This pin is the hinge axle of a pair of sprung kitchen tongs. It also guides a sliding lock plate.

- Passes through four steel walls with 3.1 mm holes. The outermost faces are 20.0 mm apart.
- Must stay in for life without clamping the walls; 0.1 to 0.3 mm of end play is wanted.
- Between the walls, a 0.8 mm plate slides across it and clicks past with two sprung edges. Spring coils of 7.7 mm bore surround it.
- Goes in last, from one side, pushing out a tapered pilot pin that holds the stack in line. Only its two ends can then be reached.
- The arms pull on it with about 42 N when locked, shared between the two sides.
- Dishwasher and food contact.
- 300,000 a year.

The pin must be closed from outside after assembly, so one end is headed beforehand and the other is formed in place. Stainless 304 is ductile enough for both and resists the dishwasher. Cold heading suits 300,000 a year.

The shank is 3.0 mm, for 0.1 mm of play in the holes. At 21 N a side it sees only 3 MPa in shear. The domed head is 5.7 mm across and 1.5 mm high, 1.9 times the shank, so it covers the hole and can be headed without splitting.

The far end is a tube with a 2.0 mm bore, which leaves a 0.5 mm wall that rolls outward to 4.8 mm. The bore runs only 1 mm into the finished shank, so the plate slides on solid metal. Head and roll stand 20.2 mm apart, 0.2 mm more than the walls. Before rolling, the tip tapers to 2.4 mm to find the holes.

CAD program (CadQuery, mm):

```python
"""Pivot rivet. Along Z, the head's bearing face at z = 0; not rolled, it ends in a tube of tube_len with a tapered lead-in."""

import cadquery as cq

arm_w = 20.0
rivet_d = 3.0
rivet_head_d, rivet_head_h, rivet_rim = 5.7, 1.5, 0.4
rivet_grip = arm_w + 0.2  # with end play
bore_d, bore_depth, roll_d, roll_h = 2.0, 1.0, 4.8, 0.7  # rolled tubular end
lead_d, lead_len = 2.4, 1.0  # its tapered lead-in before it is rolled
rolled = True
tube_len = 0

r, end = rivet_d / 2, -rivet_grip
dome_h = rivet_head_h - rivet_rim
dome_r = (rivet_head_d**2 / 4 + dome_h**2) / (2 * dome_h)

profile = (
    cq.Workplane("XZ")
    .moveTo(0, end + bore_depth)
    .lineTo(bore_d / 2, end + bore_depth)
    .lineTo(bore_d / 2, end)
)
if rolled:
    profile = profile.ellipseArc((roll_d - bore_d) / 4, roll_h, 180, 360).lineTo(r, end)
else:
    profile = (
        profile.lineTo(bore_d / 2, end - tube_len)
        .lineTo(lead_d / 2, end - tube_len)
        .lineTo(r, end - tube_len + lead_len)
    )

result = (
    profile.lineTo(r, 0)
    .lineTo(rivet_head_d / 2, 0)
    .lineTo(rivet_head_d / 2, rivet_rim)
    .radiusArc((0, rivet_head_h), -dome_r)
    .close()
    .revolve(360, (0, 0, 0), (0, 1, 0))
)
```
